A chuck's top jaw is clamped to its slide by two M12 screws; this nut, inside the slide, takes both. Heights are from the slot's shoulders, which the nut pulls up against.

1. Slot in the slide: mouth 14 mm wide; head 22 mm wide and 9 mm deep. It is open at the outer end. The inner end is blind, 2 mm from the slide's inner end, with 10 mm corner radii.
2. Groove in the top jaw: 14 mm wide, its ceiling 13 mm above the shoulders. The nut must locate the jaw sideways.
3. Screws: 25 mm apart, tips 7.5 mm below the shoulders, each clamping with about 45 kN.
4. For small bar, the inner screw must come within 16.5 mm of the slide's inner end.

Yearly need: 4,000.

Two screws pull 90 kN into the shoulders. Each shoulder bears over 3 mm of width and 46 mm of length, about 260 mm² in all, so the pressure is near 350 MPa. That suits 42CrMo4, hardened and tempered. The nut is milled from bar with one section along its length.

The foot is 20 x 8.5 mm, 0.5 mm clear of the slot's floor. The neck is ground to 13.96 mm to locate the jaw and rises 12 mm, 1 mm short of the groove's ceiling. Both threads run right through, so each screw engages about 19.5 mm.

The inner end lies 10.5 mm beyond the inner screw, or 6 mm from the slide's end in that setting. Square corners would hit the slot's radii at 7.6 mm. Bevels of 5 x 3 mm on those corners let the nut go in.

CAD program (FreeCAD, mm):

```python
"""T-nut."""

import FreeCAD as App
import Part
from FreeCAD import Vector

PLAY = 0.04  # ground sliding fits
SLOT_W, JAW_M, JAW_SCREWS = 14, 12, (46, 71)  # 8 inch jaw standard: slot 14, M12 at 25
TNUT_L, TNUT_W, TNUT_H, TNUT_FOOT = 46, 20, 20.5, 8.5
TNUT_BEVEL = 5  # the foot's inner end narrows to the neck and enters the T-slot's round end, for small bar
TNUT_X = sum(JAW_SCREWS) / 2
TNUT_HOLES = [(x - TNUT_X, 0) for x in JAW_SCREWS]


def t_nut_plan():
    """The T-nut's foot seen from the front, its inner corners bevelled."""
    half = [(-TNUT_L / 2, (SLOT_W - PLAY) / 2), (TNUT_BEVEL - TNUT_L / 2, TNUT_W / 2), (TNUT_L / 2, TNUT_W / 2)]
    return half + [(x, -y) for x, y in reversed(half)]


points = [Vector(x, y, 0) for x, y in t_nut_plan()]
foot = Part.Face(Part.makePolygon(points + points[:1])).extrude(Vector(0, 0, -TNUT_FOOT))
neck = Part.makeBox(TNUT_L, SLOT_W - PLAY, TNUT_H - TNUT_FOOT, Vector(-TNUT_L / 2, -(SLOT_W - PLAY) / 2, 0))
nut = foot.fuse(neck).removeSplitter()
for x, y in TNUT_HOLES:
    nut = nut.cut(Part.makeCylinder(JAW_M / 2, TNUT_H + 2, Vector(x, y, -TNUT_FOOT - 1)))

result = nut
Part.show(result)
```
